- Frames and holds the protective mesh in front of a drone's downward-looking sonar.
- Datum: a shelf inside the belly cover, round the sonar's port; distances outward, toward the floor.
- Port: 10.4 mm hole from the shelf to the cover's outer face at 1.2 mm.
- Behind the shelf the bore widens to 12.2 mm. A soft sleeve, pushed in from there, presses on whatever lies on the shelf; its end face runs from 8.2 to 11.6 mm in diameter.
- Mesh: a disc 8.1 mm across and 0.25 mm thick, with a self-adhesive rim, put in from outside.
- The sound needs an opening of at least 7 mm.
- The floor is 6.8 mm from datum, and the drone must keep 4 mm clear of it.
- 200,000 a year.

The sleeve already presses toward the shelf, so a flanged ring put in from inside needs no fastening of its own. It is injection moulded in PC-ABS.

The flange is 11.4 mm across and 0.9 mm thick. It can't pass the 10.4 mm port, and lies loose in the wider bore behind. The ring in the port is 10.1 mm across, 0.15 mm clear all round. It reaches 1.6 mm from the shelf, so it stands 0.4 mm out of the cover; 5.2 mm remain to the floor. A 0.25 mm bevel breaks its outer corner.

In front is a recess, 8.2 mm across and 0.3 mm deep. The mesh lies in it just below the surface, on a ledge 0.5 mm wide, of which about 0.45 mm takes its adhesive. Behind the mesh the opening is 7.2 mm.

CAD program (CadQuery, mm):

```python
"""Sensor bezel.

z = 0 is its outer face, and z rises into the cover; the shelf is at z = 1.6.
COLLAR_Z and BEZEL_Z are heights above the floor.
"""

import cadquery as cq

PORT_D = 10.4
COLLAR_D = 12.2
COLLAR_Z = (6.8, 9.6)
BEZEL_Z = 5.2
MESH_D = 8.1


def turned(points):
    """A half section (radius, height) for revolving about z."""
    return cq.Workplane("XZ").polyline(points).close()


r, flange, seat = PORT_D / 2 - 0.15, COLLAR_D / 2 - 0.4, COLLAR_Z[0] - BEZEL_Z
bezel = turned([
    (MESH_D / 2 + 0.05, 0),
    (r - 0.25, 0),
    (r, 0.25),
    (r, seat),
    (flange, seat),
    (flange, seat + 0.9),
    (3.6, seat + 0.9),
    (3.6, 0.3),
    (MESH_D / 2 + 0.05, 0.3),
]).revolve(360, (0, 0, 0), (0, 1, 0))

result = bezel
```
